This cover closes the rod end of an air cylinder and must fit a 76.2 mm square. Distances run from its outer face, where a gland seals with a 33 × 1.5 mm O-ring: the tube (63.5 mm bore, 68.5 mm outside) seats at 33.0 mm, the piston stops at 38.0 mm with 5,450 N, and its 31.5 mm cushion spear then reaches back to 14.0 mm. A rod bushing presses into a 29 mm bore, 11 mm deep. The port, a straight pipe thread in which a 3/8 NPT fitting seals with sealant, lies at 19.05 mm; on an adjoining side, two 3/8-16 holes lie at 20.6 mm, 31.75 mm apart, with an M5 × 0.5 cushion needle between them. A 5.5 × 1 mm O-ring seals the needle's 7.4 mm head, and a DIN 472 retaining ring, 8 × 0.8 mm, keeps the needle in. Four 8 mm tie rods on a 55.6 mm square, with 10.8 mm nuts reaching 12.8 mm in, clamp with 17.6 kN. The cushion seal is 39 mm across and 5.5 mm wide; the tube's O-ring is 61 × 1.5 mm. Air reaches 17.2 bar, cushion peaks 40 bar. Yearly need: 5,000.

At 5,000 a year a die is worthwhile, so the cover is cast in A380 and machined where it seals, locates or takes threads. Pockets cored from both faces thin the heavy sections. Three sides have 1° of draft; the side with the mounting holes stays parallel to the bore.

A 41 mm hub is left solid at the outer face to seat the gland's O-ring. Inside, a 63.4 mm spigot centres the tube and carries its O-ring. The 33 mm cushion pocket clears the spear by 0.75 mm a side, and a 40.5 × 6 mm groove lets the cushion seal float by 0.5 mm. A ring-shaped pocket in the spigot feeds trapped air through a 2.5 mm drilling to the needle. The needle's bore steps from 8 to 7.5 mm through a 15° cone, so its O-ring is not cut going in.

The model, in build123d:

```python
"""Front cover."""

import math
from build123d import *

INCH = 25.4
BORE = 2.5 * INCH
SQUARE = 3 * INCH
FRONT_T = 1.3 * INCH
REAR_T = 1.06 * INCH
HALF = SQUARE / 2
LEAD = 0.5  # lead-in chamfer
EDGE = 0.3  # broken edge
GROOVE_W, GROOVE_DEEP = 2.15, 1.15
TIE_SQUARE = 2.19 * INCH
TIE_HOLE = 8.8
NUT_L = 22
NUT_HOLE = 11
NUT_HOLE_L = NUT_L + 1
FRONT_NUT_HOLE_L = NUT_HOLE_L + FRONT_T - REAR_T
CORNER_R = 10
DRAFT = 1
CAST_STOCK = 0.5
LAND_D, LAND_H = 69.5, 0.8
SPIGOT_D, SPIGOT_H = BORE - 0.1, 5
RELIEF_D, RELIEF_H = 58.5, 0.5  # lets air onto the piston at the end of its stroke
GASKET_AT = 1.5  # from the tube's end
POCKET_D = 33
FRONT_FLOOR = 11
CUSHION_GROOVE_D, CUSHION_GROOVE_W, CUSHION_LIP = 40.5, 6, 2
CORE_WALL, CORE_HUB_D, CORE_CORNER_D, CORE_R, CORE_DRAFT = 4, 41, 20, 2.2, 2  # coring
CORE_FLOOR_R = 1
SAVER_D, SAVER_SPAN, SAVERS = 4.6, 15.2, ((31.5, 7.2), (22.7, 11.8))  # cored between the side holes (place, floor)
PORT_CORE_L, PORT_CORE_W, PORT_CORE_Y, PORT_CORE_SPAN = 18, 6, 24.7, 29.6  # coring beside the port
MOAT_INNER_D, MOAT_OUTER_D, MOAT_DEEP = 43.5, 58, 8.5  # coring in the spigot
WELL_ARC, WELL_FLOOR = 32, 5.3  # deeper over the needle
FRONT_CORES = {"free": 26.5, "port": 7, "side": 12}  # depths
PORT_THREAD = 16.8
PORT_THREAD_L = 10
PORT_DRILL, PORT_DRILL_L = 15, 13.5
PASSAGE_D = 12.5
FRONT_PORT = 0.75 * INCH
MOUNT_THREAD = 9.53
MOUNT_THREAD_L = 15.1
MOUNT_DRILL, MOUNT_DRILL_L = 8, 18.5
MOUNT_SPAN = 1.25 * INCH
FRONT_MOUNT = 20.6
FRONT_NEEDLE = 18.8
NEEDLE_MOUTH = 8
NEEDLE_BORE, NEEDLE_BORE_L = 7.5, 8.2  # stepped, so that the seal passes the retaining ring's groove untouched
NEEDLE_LEAD_ANGLE, NEEDLE_LEAD_R = 15, 1  # the seal's lead-in, ISO 3601-2
NEEDLE_THREAD = 5
NEEDLE_TAP_L = 15.7
NEEDLE_DRILL, NEEDLE_SEAT = 4.5, 16.8
ORIFICE_D = 2.5
BYPASS_D, BYPASS_R = 2.5, 23.4
CLIP_GROOVE_D, CLIP_GROOVE_W, CLIP_AT = 8.4, 0.9, 1.1  # DIN 472, for a bore of 8
NEEDLE_MOUTH_L = CLIP_AT + CLIP_GROOVE_W
NEEDLE_LEAD_END = NEEDLE_MOUTH_L + (NEEDLE_MOUTH - NEEDLE_BORE) / 2 / math.tan(math.radians(NEEDLE_LEAD_ANGLE))
BUSH_SEAT = 29
UP = (Align.CENTER, Align.CENTER, Align.MIN)


def half_section(*corners):
    """A half section about Z, from (diameter, z) corners."""
    with BuildSketch(Plane.XZ) as sketch:
        with BuildLine():
            Polyline(*[(d / 2, z) for d, z in corners], close=True)
        make_face()
    return sketch.sketch


def band(inner, outer, z, width):
    """The half section of a plain ring or groove."""
    return half_section((inner, z), (outer, z), (outer, z + width), (inner, z + width))


def rim(part, d, z):
    """The round edge about Z of that diameter, at that height."""
    circles = part.edges().filter_by(GeomType.CIRCLE)
    return [e for e in circles if abs(2 * e.radius - d) < 1e-3 and (e.arc_center - Vector(0, 0, z)).length < 1e-3]


def chamfered_hole(d, depth):
    CounterSinkHole(d / 2, d / 2 + LEAD, depth, counter_sink_angle=90)


def tie_pattern():
    return GridLocations(TIE_SQUARE, TIE_SQUARE, 2, 2)


def side_face(side, z):
    """The cover's mounting side, looking outward."""
    return Plane((side * HALF, 0, z), x_dir=(0, 1, 0), z_dir=(side, 0, 0))


def core_outline(angle):
    """A cored pocket between hub, outer wall and two corner bosses with their ribs."""
    reach, rib = HALF - CORE_WALL, CORE_WALL / math.sqrt(2)
    with BuildSketch(Plane.XY.offset(-CAST_STOCK)) as sketch:
        Polygon((rib, 0), (reach, rib - reach), (reach, reach - rib), align=None, rotation=angle)
        Circle(CORE_HUB_D / 2, mode=Mode.SUBTRACT)
        with tie_pattern():
            Circle(CORE_CORNER_D / 2, mode=Mode.SUBTRACT)
        fillet(sketch.vertices(), CORE_R)
    return sketch.sketch


def core(outline, depth, way):
    """The room that a drafted core leaves, sunk along +Z (1) or -Z (-1)."""
    with BuildPart() as room:
        extrude(outline, amount=depth, dir=(0, 0, way), taper=CORE_DRAFT)
        fillet(room.edges().group_by(Axis.Z, reverse=way > 0)[0], CORE_FLOOR_R)
    return room.part


def spigot_core(thick):
    """The ring-shaped pocket in the spigot, where the bypass starts."""
    with BuildSketch(Plane.YX.offset(-thick - SPIGOT_H - CAST_STOCK)) as sketch:
        Circle(MOAT_OUTER_D / 2)
        Circle(MOAT_INNER_D / 2, mode=Mode.SUBTRACT)
    return core(sketch.sketch, MOAT_DEEP, -1)


def bypass_well(thick, side, needle):
    """Over the needle the spigot's pocket goes deeper."""
    mouth = thick + SPIGOT_H + CAST_STOCK
    arc = Edge.make_circle((MOAT_INNER_D + MOAT_OUTER_D) / 4, start_angle=90 - WELL_ARC / 2, end_angle=90 + WELL_ARC / 2)
    with BuildSketch(Plane.YX.offset(-mouth)) as sketch:
        SlotArc(arc, (MOAT_OUTER_D - MOAT_INNER_D) / 2, rotation=90 - 90 * side)
    return core(sketch.sketch, mouth - needle - WELL_FLOOR, -1)


def needle_bore():
    """The room behind the retaining ring: a cone with a rounded foot leads the needle's seal into its bore."""
    with BuildPart() as room:
        revolve(half_section((0, -NEEDLE_MOUTH_L), (NEEDLE_MOUTH, -NEEDLE_MOUTH_L), (NEEDLE_BORE, -NEEDLE_LEAD_END),
                             (NEEDLE_BORE, -NEEDLE_BORE_L), (0, -NEEDLE_BORE_L)))
        fillet(rim(room, NEEDLE_BORE, -NEEDLE_LEAD_END), NEEDLE_LEAD_R)
    return room.part


def cover_square(thick, side):
    """Drafted on three sides; the mounting side is parallel to the bore."""
    parting = Plane.XY.offset(thick - LAND_H).reverse()
    with BuildPart() as block:
        with BuildSketch(parting):
            Rectangle(SQUARE, SQUARE)
        extrude(amount=thick - LAND_H + CAST_STOCK)
        sides = block.faces().filter_by(Axis.Z, reverse=True).sort_by(Axis.X, reverse=side > 0)
        draft(sides[1:], parting, DRAFT)
        fillet(block.edges().filter_by(Plane.XY, reverse=True), CORNER_R)
    return block.part


def cover_block(thick, side, cores):
    """The cast surfaces of a cover: the square, cored from its outer face."""
    angles = {"free": (270, 90 + 90 * side), "port": (90,), "side": (90 - 90 * side,)}
    with BuildPart() as block:
        add(cover_square(thick, side))
        for where, depth in cores.items():
            for angle in angles[where]:
                add(core(core_outline(angle), depth, 1), mode=Mode.SUBTRACT)
        with BuildSketch(Plane.XY.offset(-CAST_STOCK), mode=Mode.PRIVATE) as beside_port:
            SlotOverall(PORT_CORE_L, PORT_CORE_W, rotation=90)
        slot = core(beside_port.sketch, cores["free"], 1)
        with Locations((0, PORT_CORE_Y)), GridLocations(PORT_CORE_SPAN, 0, 2, 1):
            add(slot, mode=Mode.SUBTRACT)
        with BuildSketch(Plane.XY.offset(-CAST_STOCK), mode=Mode.PRIVATE) as between_holes:
            Circle(SAVER_D / 2)
        for x, floor in SAVERS:
            saver = core(between_holes.sketch, thick + CAST_STOCK - floor, 1)
            with Locations((side * x, 0)), GridLocations(0, SAVER_SPAN, 1, 2):
                add(saver, mode=Mode.SUBTRACT)
    return block.part


def cover(thick, side, cores, floor, port, mount, needle):
    """The cover before its bushing bore and nut holes: spigot, cushion pocket, port, side holes and needle seat."""
    top = thick + SPIGOT_H
    with BuildPart() as part:
        add(cover_block(thick, side, cores))
        split(bisect_by=Plane.XY)
        revolve(band(0, LAND_D, thick - LAND_H, LAND_H))
        revolve(band(0, SPIGOT_D, thick, SPIGOT_H))
        revolve(band(BORE - 2 * GROOVE_DEEP, BORE, thick + GASKET_AT, GROOVE_W), mode=Mode.SUBTRACT)
        revolve(band(0, RELIEF_D, top - RELIEF_H, RELIEF_H), mode=Mode.SUBTRACT)
        add(spigot_core(thick), mode=Mode.SUBTRACT)
        add(bypass_well(thick, side, needle), mode=Mode.SUBTRACT)
        # Cushion pocket, with the groove of the floating seal
        revolve(band(0, POCKET_D, floor, top - floor), mode=Mode.SUBTRACT)
        revolve(band(0, CUSHION_GROOVE_D, top - CUSHION_LIP - CUSHION_GROOVE_W, CUSHION_GROOVE_W), mode=Mode.SUBTRACT)
        chamfer(rim(part, SPIGOT_D, top) + rim(part, POCKET_D, top - RELIEF_H), LEAD)
        # Port
        with Locations(Plane((0, HALF, port), z_dir=(0, 1, 0))):
            chamfered_hole(PORT_THREAD, PORT_THREAD_L)
            Hole(PORT_DRILL / 2, PORT_DRILL_L)
            Hole(PASSAGE_D / 2, HALF)
        # Side mounting holes
        with Locations(side_face(side, mount)), GridLocations(MOUNT_SPAN, 0, 2, 1):
            chamfered_hole(MOUNT_THREAD, MOUNT_THREAD_L)
            Hole(MOUNT_DRILL / 2, MOUNT_DRILL_L)
        # Needle seat, and the bypass that reaches it from the piston's side
        with Locations(side_face(side, needle)):
            chamfered_hole(NEEDLE_MOUTH, NEEDLE_MOUTH_L)
            add(needle_bore(), mode=Mode.SUBTRACT)
            Hole(NEEDLE_THREAD / 2, NEEDLE_TAP_L)
            Hole(NEEDLE_DRILL / 2, NEEDLE_SEAT)
            Hole(ORIFICE_D / 2, HALF)
        with Locations(side_face(side, needle).offset(-NEEDLE_MOUTH_L)):
            Cylinder(CLIP_GROOVE_D / 2, CLIP_GROOVE_W, align=UP, mode=Mode.SUBTRACT)
        with Locations((side * BYPASS_R, 0, top)):
            Hole(BYPASS_D / 2, top - needle)
        with tie_pattern():
            Hole(TIE_HOLE / 2)
    return part.part


with BuildPart() as part:
    add(cover(FRONT_T, -1, FRONT_CORES, FRONT_FLOOR, FRONT_PORT, FRONT_MOUNT, FRONT_NEEDLE))
    Hole(BUSH_SEAT / 2)
    chamfer(rim(part, BUSH_SEAT, 0), EDGE)
    with Locations(Plane.YX), tie_pattern():
        chamfered_hole(NUT_HOLE, FRONT_NUT_HOLE_L)

result = part.part
```
